- Turns a robot arm's elbow joint into its forearm: a hollow link with two ends at right angles.
- Datum: where the joint's axis (z) meets the forearm's centreline (x).
- Joint end, at z = 88: takes an output flange of 95.96 mm, 14 mm deep. Eleven radial M4 threads lie 6.5 mm inside the mouth, every 30 degrees. The twelfth place, opposite the forearm, has a slot for a 6 mm dowel. The joint's fixed housing begins 1 mm beyond the mouth.
- Forearm end: a tube 76.2 mm outside and 70.5 mm inside begins at x = 86 and is bored for 45 mm. It is bonded on, with six radial M3 screws at x = 121, every 60 degrees, two of them in the y direction (square to x and z).
- Three 1.6 mm and three 0.9 mm cores pass from the joint into the tube.
- Peak load: 200 N m about z.
- Smooth and closed outside; indoor use.
- 24 a year.

A hollow right-angle bend with a smooth outside suits casting: milling it from solid would waste most of the block, and its curved inside is hard to reach. At 24 a year I sand cast A356 over a core. Only the fits and holes are machined, then it is powder coated with both masked, as a coat of 0.06 mm or more would fill the fits.

The body sweeps from a 108 mm round at the joint to an 80 mm round at the neck, with walls of 4.2 to 8 mm, thinnest on the outside of the bend. Nothing inside narrows below 57.5 mm, so the leads pass in an easy curve.

The socket is bored 96 mm, 14 deep, leaving a 6 mm wall for eleven countersunk M4 screws and the dowel. At 200 N m each screw takes 200 / 0.048 / 11 = 380 N.

The forearm end is a 70.4 mm spigot, 44 mm long, which leaves 0.05 mm all round for adhesive. Its root has a section modulus of 19,000 mm³, so 200 N m gives about 11 MPa. The shoulder behind it matches the tube's 76.2 mm.

The model, in build123d:

```python
"""Elbow."""

import math
from collections import namedtuple
from types import SimpleNamespace as Sizes
from build123d import *

WIDE_SLIP = 0.1
LEAD_IN = 0.5
PITCH = {2: 0.4, 2.5: 0.45, 3: 0.5, 4: 0.7, 5: 0.8, 6: 1, 8: 1.25}
CLEAR = {2: 2.4, 2.5: 2.9, 3: 3.4, 4: 4.5, 5: 5.5, 6: 6.6, 8: 9}
FORE_TUBE = Sizes(d=76.2, wall=3.175, bore=70.5, lap=18, room=57.5, band=22)
TUBE_M = 3  # the tubes are bonded on their spigots with epoxy; the screws clock and secure them
ELBOW_NECK = 86
ELBOW_LAP = 44
ELBOW_END = 88
ELBOW_PIVOT = (64, 52)  # the elbow's sections fan round this point: angle, nearest, farthest, half width, wall
ELBOW_ROWS = [(0, 10, 118, 54, 8), (15, 10, 122, 54, 6), (30, 10, 132, 54, 5), (45, 11, 134, 52, 5), (60, 11, 123, 48, 5), (75, 12, 104, 43, 5), (90, 12, 92, 40, 6)]
LARGE = Sizes(
    barrel=116, length=126, room=106, neck_at=66, neck=108, neck_end=75, socket=96, socket_depth=14, blend=4, ring=92, ring_end=51, lip_at=114,
    socket_screws=(0, 30, 60, 90, 120, 150, 210, 240, 270, 300, 330), dowel_angle=180, dowel=(6, 12),
    reducer=110, reducer_z=(11, 33), reducer_pilot=88, reducer_circle=102, reducer_count=12, reducer_m=4, reducer_screw=35, output=85, spline=63, output_circle=77, output_screw=16, web=8, rim=85,
    case=90, seat_depth=37, case_end=76, shield_pilot=3, nose=44, stator=76, stator_bore=46, stack=(40, 66), turns=6, bearing=6805, bearing_z=(22, 69.5), case_seal=(32, 4), nose_seal=(28, 4),
    wave_bore=22, rotor_bore=28, shaft_bore=18, brake_bore=24, brake_flats=22, brake=70, brake_z=(79, 94), brake_circle=62, brake_m=3, brake_screw=20, notch=9,
    post_circle=83, post_m=3, post_af=5.5, board=88, board_z=101, encoder=34.5, encoder_bore=21, pole=1.5, read_gap=0.6, tube=15.875, tube_wall=1.6, tube_bearing=6802, tube_end=116, retainer_screw=20,
    cap_bore=96, cap_circle=105, cap_m=3, cap_screw=10, cap_h=8, core=2.7, motor_core=2.4, plug_r=27, tube_lead=268, brake_lead=152)
Bore = namedtuple("Bore", "at along d depth through thread thread_depth sink ream pitch", defaults=(True, 0, 0, 0, False, 0))


def clear(at, along, m, depth, sunk=False):
    """A clearance hole for a screw of size m."""
    return Bore(Vector(at), Vector(along), CLEAR[m], depth, sink=round(2.24 * m + 0.4, 1) if sunk else 0)


def plain(at, along, d, depth, **more):
    return Bore(Vector(at), Vector(along), d, depth, **more)


def tapped(at, along, m, length, through=False, pitch=None):
    """A tapped hole; a blind one is drilled two pitches deeper."""
    pitch = pitch or PITCH[m]
    return Bore(Vector(at), Vector(along), round(m - pitch + 0.01, 1 if m > 3 else 2) - (0.01 if m <= 3 else 0), length + (0 if through else 2 * pitch), through, m, length, pitch=pitch)


def reamed(at, along, d, depth, through=True):
    return plain(at, along, d, depth, through=through, ream=True)


def radial(d, place, angles=range(30, 360, 60)):
    """Points round a cylinder on the z axis of place, each with the way to the axis."""
    points = [(place * Rot(0, 0, angle) * Pos(d / 2, 0)).position for angle in angles]
    return [(p, (place.position - p).normalized()) for p in points]


def outline(points, radius=0, plane=Plane.XY):
    """A face through the points; a third number rounds that corner."""
    face = Face(Wire.make_polygon([Vector(p[0], p[1]) for p in points]))
    for p in points:
        if r := p[2] if len(p) > 2 else radius:
            face = face.fillet_2d(r, [face.vertices().sort_by_distance((p[0], p[1], 0))[0]])
    return plane * face


def section(*points, edge=LEAD_IN):
    """Half the section of a round piece from (diameter, z) points; square outer corners get a lead-in."""
    ps = [Vector(d / 2, z) for d, z in points]
    turn = math.copysign(1, sum(a.cross(b).Z for a, b in zip(ps, ps[1:] + ps[:1])))
    out = []
    for a, p, b in zip(ps[-1:] + ps, ps, ps[1:] + ps[:1]):
        c = min(edge, (a - p).length / 2.5, (b - p).length / 2.5)
        square = abs((p - a).dot(b - p)) < 1e-6 and (p - a).cross(b - p).Z * turn > 0
        out += [p + (a - p).normalized() * c, p + (b - p).normalized() * c] if square and p.X and c >= 0.15 else [p]
    return outline([(p.X, p.Y) for p in out], plane=Plane.XZ)


def steps(z, *runs):
    """The points of a stepped diameter that starts at z; each run is (diameter, the z where it ends)."""
    return [p for (d, end), start in zip(runs, [z] + [r[1] for r in runs]) for p in ((d, start), (d, end))]


def drill(holes):
    """Cuts the holes, with their threads at the major diameter, drill points and countersinks."""
    tools = []
    for h in holes:
        wall = [(h.sink + 1, -0.5), (h.thread or h.d, (h.sink - (h.thread or h.d)) / 2)] if h.sink else [(h.thread or h.d, 0)]
        if h.through:
            wall += [(h.thread or h.d, h.depth), (0, h.depth)]
        else:
            wall += [(h.thread, h.thread_depth), (h.d, h.thread_depth)] if h.thread else []
            wall += [(h.d, h.depth), (0, h.depth + 0.3 * h.d)]
        tools.append(Plane(h.at, z_dir=h.along) * Solid.revolve(section((0, wall[0][1]), *wall, edge=0), 360, Axis.Z))
    add(tools, mode=Mode.SUBTRACT)


ALONG_X = Rot(0, 90, 0)


def revolved(points, place=Location()):
    """A solid of (diameter, z) points, set at place."""
    return place * Solid.revolve(section((0, points[0][1]), *points, (0, points[-1][1]), edge=0), 360, Axis.Z)


def round_socket(j, d, mouth, angles):
    return radial(d, mouth * Pos(0, 0, -j.socket_depth / 2 + 0.5), angles)


def socket_holes(j, mouth):
    """The countersunk holes round the socket that takes an output flange; mouth has z pointing out of it."""
    return [clear(at, way, 4, (j.neck - j.socket) / 2 + 1, True) for at, way in round_socket(j, j.neck, mouth, j.socket_screws)]


def socket_dowel_holes(j, mouth):
    """One dowel stands in the socket's wall; the output flange's slot slides over it, so that the joint goes together one way only"""
    return [reamed(at, way, j.dowel[0], (j.neck - j.socket) / 2 + 1) for at, way in round_socket(j, j.neck, mouth, [j.dowel_angle])]


def cut_socket(j, mouth):
    add(revolved([(j.socket, -j.socket_depth), (j.socket, -LEAD_IN), (j.socket + 2 * LEAD_IN, 0)], mouth), mode=Mode.SUBTRACT)
    drill(socket_holes(j, mouth) + socket_dowel_holes(j, mouth))


def spigot_holes(tube, tip):
    return [tapped(at, way, TUBE_M, (tube.bore - tube.room) / 2 + 1, True) for at, way in radial(tube.bore - WIDE_SLIP, tip * Pos(0, 0, -tube.lap / 2))]


def cut_spigot(tube, tip, lap):
    d = tube.bore - WIDE_SLIP
    add(tip * Solid.revolve(section((d, -lap), (d + 30, -lap), (d + 30, 0), (d - 2 * LEAD_IN, 0), (d, -LEAD_IN), edge=0), 360, Axis.Z), mode=Mode.SUBTRACT)
    drill(spigot_holes(tube, tip))


ELBOW_MOUTH, ELBOW_TIP = Pos(0, 0, ELBOW_END), Pos(ELBOW_NECK + ELBOW_LAP, 0, 0) * ALONG_X


def elbow_body(hollow, beyond=0):
    """The elbow's outside, or its room: the socket opens along z, the neck along x."""
    sections = []
    for angle, near, far, half, wall in ELBOW_ROWS:
        way, wall = Vector(-1, 0, 0).rotate(Axis.Y, -angle), wall * hollow
        plane = Plane(Vector(ELBOW_PIVOT[0], 0, ELBOW_PIVOT[1]) + way * (near + far) / 2, x_dir=way, z_dir=way.cross(Vector(0, 1, 0)))
        long, short = (far - near) / 2 - wall, half - wall
        sections.append(Wire.make_circle(short, plane) if long == short else Wire.make_ellipse(long, short, plane))
    mouth, neck = LARGE.neck - 2 * ELBOW_ROWS[0][4] * hollow, 2 * (ELBOW_ROWS[-1][3] - ELBOW_ROWS[-1][4] * hollow)
    end = FORE_TUBE.room if hollow else FORE_TUBE.d
    with BuildPart() as part:
        add(Solid.make_loft(sections))
        add(Rot(0, 0, 180) * revolved(steps(ELBOW_PIVOT[1], (mouth, ELBOW_END + beyond))))
        add(revolved([(neck, ELBOW_PIVOT[0]), (end, ELBOW_NECK - 4), (end, ELBOW_NECK + ELBOW_LAP + beyond)], ALONG_X))
    return part.part


with BuildPart() as part:
    add(elbow_body(False))
    add(elbow_body(True), mode=Mode.SUBTRACT)
    cut_socket(LARGE, ELBOW_MOUTH)
    cut_spigot(FORE_TUBE, ELBOW_TIP, ELBOW_LAP)

result = part.part
```
